- End segment of a robot thumb; it presses objects toward the fingers with about 0.5 N.
- Datum: its joint at (0, 0), X toward the thumb's end, Y toward the gripping side, mm.
- Joint: M3 screw; the middle segment lies against the inner face with a 0.5 mm gap. Travel 61 degrees.
- Folding link: M2 pin at (-5.7, -3.1), link on the outer face, nothing proud of the inner face.
- The thumb's root segment lies in the same layer. At full curl it comes within 8.5 mm of the joint's centre, at 131 degrees from X.
- A stop screw on the middle segment also stands in this layer. With the thumb open, its M2 nut, 4.7 mm across corners, is centred at (-10.4, -7.3). As the thumb curls, the nut swings 61 degrees round the joint, past the link pin.
- One per hand, 800 a year. Dry indoor use.

The root segment limits the joint's round. A radius of 7.3 mm about the pivot leaves 1.2 mm between the two at full curl and still gives nearly 6 mm of material round the hole.

The material is 4 mm cast acrylic, laser cut, with drilled pin holes. The link pin sits at the rim of the joint's round, so a lobe of 3.5 mm radius goes round it. This leaves 1.5 mm beside the screw head, which is sunk in the inner face. The lobe has no room to grow: it reaches 10 mm from the joint's centre, and the corners of the stop screw's nut pass it at 10.4 mm, early in the curl.

The thumb ends in a round pad of 7 mm radius, centred 21 mm from the joint. On the gripping side it stands 5.5 mm beyond the edge behind it, so the pad makes the contact. A 2.1 mm hole goes through the pad.

The model, in CadQuery:

```python
"""Thumb tip."""

from math import cos, radians, sin
import cadquery as cq

PLATE = 4
M2_DRILL, M3_DRILL = 2.1, 3.1  # pivots drilled in the acrylic, for little play
SINK_D = 4
INSIDE_R = 1.5  # inside corners of the acrylic are rounded, so that cut edges don't crack


def polar(r, angle):
    return (r * cos(radians(angle)), r * sin(radians(angle)))


THUMB = dict(tip=22, tip_pin=polar(6.5, -152))
THUMB_TIP_EDGE, THUMB_PAD = [(-6, -6), (3, -8), (15, -7.5), (23, -5), (20, 2), (0, 2)], ((21, 0.5), 7)
SMALL_JOINT_R = 7.3
LOBE_R = 3.5


def outline(corners, radius, discs):
    """A plate with rounded corners, joined with discs (centre, radius)."""
    shape = cq.Workplane("XY").polyline(corners).close().extrude(PLATE).edges("|Z").fillet(radius)
    for centre, r in discs:
        shape = shape.union(cq.Workplane("XY").moveTo(*centre).circle(r).extrude(PLATE))
    return (
        shape.faces(">Z").wires().toPending()
        .offset2D(INSIDE_R)
        .offset2D(-INSIDE_R)
        .extrude(-PLATE, combine=False)
    )


shape = outline(THUMB_TIP_EDGE, 3, [((0, 0), SMALL_JOINT_R), (THUMB["tip_pin"], LOBE_R), THUMB_PAD])

# An acrylic plate with its pivot holes; sunk heads let the next layer pass.
result = (
    shape
    .faces(">Z").workplane(origin=(0, 0, PLATE)).hole(M3_DRILL)
    .faces(">Z").workplane(origin=(THUMB["tip"], 0, PLATE)).hole(M2_DRILL)
    .faces("<Z").workplane(origin=(*THUMB["tip_pin"], 0)).cskHole(M2_DRILL, SINK_D, 90)
)
```
